A spring cylinder that balances a robot's arm swings about 12 degrees either way on two side pins, which share its pull of 52 kN. Measured outward from the flat boss on the cylinder's side, each pin sits in a reamed 50 mm hole that breaks into the cylinder's spring room 33 mm down, where nothing may stick out; a plastic thrust washer, 3.8 mm thick with a 54.2 mm bore, lies in the first 4 mm outside, and from there a 40 mm long needle bearing with a 40 mm bore sits in a fixed ear. The pins must not work loose in years of reversing load, and 800 are used a year.

Each pin carries 26 kN, and the needle bearing puts its middle 24 mm from the boss. At the root of the journal, which is 39.4 mm across in its relief groove, the bending stress is 26,000 × 20 / 6,014 = 86 MPa. The groove's corner at the collar raises it about 2.6 times, to some 225 MPa. That is still low enough for endless reversals in heat-treated 42CrMo4, which bears about 300 MPa at this size.

The inner end is 50.06 mm in diameter, a press fit in the 50 mm hole, and 33 mm long, so it ends level with the spring room's wall. A collar, 4 mm wide and 54 mm across for its first 3 mm, stops the pin at the boss when it is pressed in and carries the thrust washer. The journal is 40.02 mm by 40 mm, a light press for the bearing's inner ring over its full width but for the relief groove.

The last 1 mm of the collar, next to the bearing, is turned down to 46 mm. The bearing's inner ring is only 48 mm across, so a collar of 54 mm all along would reach 3 mm past it all round and rub on the fixed outer ring, and as it would be 0.2 mm longer than the washer is thick, it would take the side thrust in the washer's place. At 46 mm it still backs the inner ring, and the washer stands 0.8 mm out past the 54 mm part and takes the thrust.

It is turned from bar that is already heat treated, so it doesn't warp afterwards, and both seats are ground. In a square corner at the collar, a grinding wheel leaves a small radius that would hold the collar off the boss. So each seat ends there in a relief groove, 2 mm wide at its floor, with 0.6 mm corner radii. The journal's is 0.3 mm deep, as the inner ring's rounded edge clears the rest of the corner. The inner end's is 0.6 mm deep, so that its corner clears the sharp edge of the boss's hole too; the bending stress there is only 26,000 × 24 / 11,451 = 54 MPa. Lead-in chamfers of 0.8 mm start the fits.

The model, in build123d:

```python
"""Trunnion, along z from its inner end; the boss's face is at z = 33."""

import math
from typing import NamedTuple
from build123d import *

LEAD = 0.8  # lead-in chamfer of seats
X, Y, Z = Vector(1, 0, 0), Vector(0, 1, 0), Vector(0, 0, 1)
ORIGIN = Vector(0, 0, 0)


def cos(degrees):
    return math.cos(math.radians(degrees))


def sin(degrees):
    return math.sin(math.radians(degrees))


def across(axis, at=ORIGIN):
    """The plane through a point that looks along axis."""
    return Plane(at, x_dir=Y if abs(axis.X) > 0.999 else X - axis * axis.X, z_dir=axis)


def pointing(axis, at=ORIGIN):
    return across(axis, at).location


def at(place, *point):
    return Plane(place).from_local_coords(Vector(*point) if point else ORIGIN)


def way(place, direction=Z):
    return at(place, direction) - at(place)


def bends(corners):
    """Start, middle and end of the round at each corner (u, v, radius) of an outline."""
    points, out = [Vector(*c[:2]) for c in corners], []
    for k, (corner, p) in enumerate(zip(corners, points)):
        a, b = (points[k - 1] - p).normalized(), (points[(k + 1) % len(points)] - p).normalized()
        radius, half = corner[2] if len(corner) > 2 else 0, a.get_angle(b) / 2
        reach = radius * cos(half) / sin(half)
        out.append((p + a * reach, p + (a + b).normalized() * (radius / sin(half) - radius), p + b * reach) if radius else (p, p, p))
    return out


def outline(corners, plane=Plane.XY):
    """A sketch from its corners, or a circle from its diameter."""
    if not isinstance(corners, list):
        return plane * Face(Wire.make_circle(corners / 2))
    rounds, edges = bends(corners), []
    for (start, middle, stop), following in zip(rounds, rounds[1:] + rounds[:1]):
        if (stop - start).length > 1e-6:
            edges.append(Edge.make_three_point_arc(start, middle, stop))
        if (following[0] - stop).length > 1e-6:
            edges.append(Edge.make_line(stop, following[0]))
    return plane * Face(Wire(edges))


def turned(profile, axis=Z, at=ORIGIN):
    """A revolve of corners (radius, height, round) about an axis."""
    return Solid.revolve(outline(profile, Plane.XZ), 360, Axis.Z).moved(pointing(axis, at))


class Round(NamedTuple):
    """A turned piece on z from 0: (diameter, length) steps outside and in the bore, where 0 is solid."""
    outside: list
    inside: list = []
    chamfer: float = LEAD

    @property
    def length(self):
        return sum(length for _, length in self.outside)

    def contour(self, inner=False):
        """(radius, z) from end to end, with each edge that stands out broken."""
        steps, way = (self.inside or [(0, self.length)], -1) if inner else (self.outside, 1)
        points, z = [], 0
        for k, (d, length) in enumerate(steps):
            rises = [way * (d - steps[n][0]) / 2 if 0 <= n < len(steps) else self.chamfer for n in (k - 1, k + 1)]
            low, high = [min(max(rise, 0), self.chamfer) if d and not 0 < rise - self.chamfer < 0.5 else 0 for rise in rises]
            points += [(d / 2 - way * low, z), (d / 2, z + low), (d / 2, z + length - high), (d / 2 - way * high, z + length)]
            z += length
        return [p for k, p in enumerate(points) if not k or math.dist(p, points[k - 1]) > 1e-6]

    def body(self):
        return turned(self.contour() + self.contour(inner=True)[::-1])


def cut_away(features):
    """Takes seats or holes from the piece that is being built."""
    add([feature.body() for feature in features], mode=Mode.SUBTRACT)


def machined(blank, *features):
    with BuildPart() as piece:
        add(blank)
        for group in features:
            cut_away(group)
    return piece.part


LIGHT_PRESS, PRESS = 0.02, 0.03  # interference of bearing rings (the mean of k6 and of N7), and half of the pin's in its hole


class Bearing(NamedTuple):
    name: str
    sold_as: str
    d: float
    outer: float
    width: float
    press: float = LIGHT_PRESS

    @property
    def journal(self):
        return self.d + self.press

    @property
    def tight_seat(self):
        return self.outer - self.press

    def rings(self):
        """Inner ring with the rolling elements, and outer ring, on z = 0."""
        race, groove, w = (self.d + 2 * self.outer) / 6, (self.outer - self.d) / 20, self.width
        track = lambda gap: [(race + gap, 0), (race + gap, w / 4 - gap), (race + groove + gap, w / 4 - gap), (race + groove + gap, w * 0.75 + gap), (race + gap, w * 0.75 + gap), (race + gap, w)]
        return turned([(self.d / 2, 0, 0.6), *track(0), (self.d / 2, w, 0.6)]), turned([(self.outer / 2, 0, 0.6), *track(0.04), (self.outer / 2, w, 0.6)])


EAR_GAP = 182
TRUNNION_FACE, TRUNNION_DEPTH = 178, 34
TRUNNION_BEARING = Bearing("Trunnion bearing", "needle bearing NA6908 C3, 40 x 62 x 40", 40, 62, 40)
RING_STEP_D, RING_STEP = 46, 1  # the collar's end backs the bearing's inner ring, 48 across, and clears the outer one
RELIEF, RELIEF_CORNER = 2, 0.6  # floor of the grooves that the grinding wheel runs out in, and their corner radii
PIN_D = 50 + 2 * PRESS
PIN_RELIEF_D, JOURNAL_RELIEF_D = PIN_D - 2 * 0.6, TRUNNION_BEARING.journal - 2 * 0.3  # deeper at the boss, whose hole has a sharp edge


class Relieved(Round):
    """The corners of its relief grooves are round."""

    def contour(self, inner=False):
        points, floors = super().contour(inner), (PIN_RELIEF_D / 2, JOURNAL_RELIEF_D / 2)
        return [(r, z, RELIEF_CORNER) if min(abs(r - floor) for floor in floors) < 1e-6 else (r, z) for r, z in points]


TRUNNION = Relieved([(PIN_D, TRUNNION_DEPTH - 1 - RELIEF), (PIN_RELIEF_D, RELIEF), (54, EAR_GAP - TRUNNION_FACE - RING_STEP), (RING_STEP_D, RING_STEP),
                     (JOURNAL_RELIEF_D, RELIEF), (TRUNNION_BEARING.journal, TRUNNION_BEARING.width - RELIEF)])

result = machined(TRUNNION.body())
```
